Operators lay battery pouches on this work surface and push one edge between two hot jaws. Pouches measure up to 170 x 170 mm. All positions are from the axis of the single post that carries the surface.

- Post: a flat 26 mm head with two M4 threads, 7 mm left and right of the axis, 8 mm deep. The head's top stops between 22 and 10 mm below the seam. The work face must go from 12 mm below the seam to level with it.
- Lower jaw: up to 250 °C, 206 mm long, its front 90 mm behind the axis. The post can turn 0.7° either way while it is unlocked, and the table must never touch the jaw.
- Fixed guards stand 108 mm to the left and right near the jaw. The machine's deck ends 100 mm ahead of the axis; don't reach past it.
- A hand may press any edge with 50 N.
- The foil is thin and must not be scratched. The surface is wiped with alcohol every day.
- Yearly quantity: 300.

The post's upper stop lies 10 mm below the seam and the face must come level with it, so the table is 10 mm thick. The same thickness gives the 12 mm drop at the lower stop.

It is 206 mm wide, as long as the jaw, and leaves 5 mm to each guard. From front to rear it measures 185 mm: 98 ahead of the post, just inside the deck's edge, and 87 behind. That holds a 170 mm pouch and leaves 3 mm to the hot jaw. A turn of 0.7° moves a rear corner 103 x 0.0122 = 1.3 mm, so the two don't touch.

Bright flat steel bar is sawn, drilled in a jig and milled to outline. The table is then polished and chrome plated, so that foil slides over it and alcohol doesn't harm it.

Two countersinks, 9.2 mm wide, let the M4 heads lie just under the face, where a pouch can't catch on them. The upper edges have 0.5 mm chamfers so as not to cut the foil, and the upright corners 1 mm.

The model, in CadQuery:

```python
"""Table. The origin is on its face, over the post."""

import cadquery as cq

CLEAR = {3: 3.4, 4: 4.5, 5: 5.5, 6: 6.6, 8: 9, 10: 11}
CORNER, EDGE = 1, 0.5  # chamfers on upright corners, and on upper edges
HEAD_Y = 72
JAW_L = 206
JAW_W = 24
TABLE_W, TABLE_D, TABLE_T = JAW_L, 185, 10
TABLE_Y, TABLE_GAP = -30, 3  # the post's place, from the deck's middle like HEAD_Y, and the gap to the hot jaw
TABLE_AHEAD = TABLE_Y - (HEAD_Y - JAW_W / 2 - TABLE_GAP - TABLE_D / 2)  # its middle before the post
TABLE_SCREW_XS = (-7, 7)
TABLE_COUNTERSINK = 9.2

table = (
    cq.Workplane("XY", origin=(0, -TABLE_AHEAD, -TABLE_T))
    .box(TABLE_W, TABLE_D, TABLE_T, centered=(True, True, False))
    .edges("|Z")
    .chamfer(CORNER)
    .faces(">Z")
    .edges()
    .chamfer(EDGE)
    .faces(">Z")
    .workplane(origin=(0, 0, 0))
    .pushPoints([(x, 0) for x in TABLE_SCREW_XS])
    .cskHole(CLEAR[4], TABLE_COUNTERSINK, 90)
)

result = table
```
